The bell is the turning housing of a drone motor: it joins magnet ring, shaft and propeller. Heights in mm are from the motor's mounting face.

- Ring: steel, 17.16 outside, from 4.8 to 10.8, pressed in from below. Magnets inside it reach in to radius 7.2 and also end at 10.8.
- Shaft: pressed in from below. Its 2.8 collar ends at 12.4, its 2.02 seat at 14.8, and a 1.5 pin goes on through the top.
- Propeller: sits at 15.4 on that pin, with two M2 screws 5 apart that reach down to 12.7.
- Inside: the bearing tube, 6.4 across, ends at 12.1. The coils reach 11.7 at radius 6.1.

Stay within radius 10, where the arm's pad guards you. Thrust is 3.9 N upward, torque 30 mN m, speed 31,000 rpm. The winding has no cooling but the air the propeller moves. 12,000 a year.

Ring, shaft and propeller must share one axis at 31,000 rpm, so the bell is a single turned piece, with ring bore and shaft hole finished in one chucking. 7075 aluminium is light and strong enough for threads.

The bore of 17.1 grips the ring by 0.06. A ledge at 10.8 reaches in to radius 7.45 and stops both ring and magnets. The shaft hole is 2.00 for the 2.02 seat, and the collar ends the press against the floor at 12.4. That floor clears the bearing tube by 0.3 and the coils by 0.7.

The M2 threads run through the 3 mm between floor and seat, so the screws hold over 2.7. The seat is 7.8 across.

Five 4 mm holes and five 2 mm slots open the roof to the propeller's air. The ten spokes between them are at least 0.5 wide, and 30 mN m at radius 5 puts only 0.6 N on each. The outside swells to 19.5, inside the guard.

The part in build123d (millimetres):

```python
"""Bell."""

from build123d import *

M2 = 2
LEAD_IN, LEAD_STEP = 0.3, 0.17  # chamfers of 30 degrees: along the axis, and across it
RING_TOP = 10.8
BELL_D, BELL_BORE, BELL_LIP, BELL_WIDEST, BELL_FLOOR, SEAT_Z, SEAT_D = 19.5, 17.1, 4.6, 8.6, 12.4, 15.4, 7.8
BELL_LIP_R, BELL_SHOULDER, BELL_CROWN = 8.9, (8.4, 13), (5, 14.9)
BELL_STOP_R, BELL_FLOOR_R = 7.45, 6.7  # the ledge that ring and magnets stop on
BELL_LEAD_STEP = 0.12  # a flatter lead-in for the ring, which leaves a land on the lip
VENTS, VENT_R, VENT_D, SLIT_R, SLIT_W, SLIT_TURN = 5, 6, 4, (5.2, 6.8), 2, 90
BELL_HOLE = 2
PROP_HOLE_X = 2.5


def pairs(x, y):
    return [(x, y), (-x, y)]


def bell_outside():
    """The bell's outer profile (r, z), from the lip to the seat."""
    with BuildLine() as line:
        widest = (BELL_D / 2, BELL_WIDEST)
        TangentArc(widest, (BELL_LIP_R, BELL_LIP), tangent=(0, -1))
        flank = TangentArc(widest, BELL_SHOULDER, tangent=(0, 1))
        TangentArc(BELL_SHOULDER, BELL_CROWN, tangent=flank % 1)
        Polyline(BELL_CROWN, (SEAT_D / 2, BELL_CROWN[1]), (SEAT_D / 2, SEAT_Z))
    return line.edges()


BELL_INSIDE = [(BELL_HOLE / 2 + LEAD_STEP, BELL_FLOOR), (BELL_FLOOR_R, BELL_FLOOR), (BELL_STOP_R, BELL_FLOOR - 1), (BELL_STOP_R, RING_TOP), (BELL_BORE / 2, RING_TOP),
               (BELL_BORE / 2, BELL_LIP + LEAD_IN), (BELL_BORE / 2 + BELL_LEAD_STEP, BELL_LIP)]


def bell_slits():
    with BuildSketch() as slits:
        with PolarLocations(sum(SLIT_R) / 2, VENTS, SLIT_TURN):
            SlotCenterToCenter(SLIT_R[1] - SLIT_R[0], SLIT_W)
    return slits.sketch


with BuildPart() as bell:
    with BuildSketch(Plane.XZ):
        with BuildLine():
            add(bell_outside())
            Polyline((SEAT_D / 2, SEAT_Z), (BELL_HOLE / 2, SEAT_Z), (BELL_HOLE / 2, BELL_FLOOR + LEAD_IN), *BELL_INSIDE, (BELL_LIP_R, BELL_LIP))
        make_face()
    revolve()
    with PolarLocations(VENT_R, VENTS, SLIT_TURN + 180 / VENTS):
        Hole(VENT_D / 2)
    extrude(bell_slits(), amount=SEAT_Z, mode=Mode.SUBTRACT)
    with Locations(*pairs(PROP_HOLE_X, 0)):
        Hole(M2 / 2)

result = bell.part
```
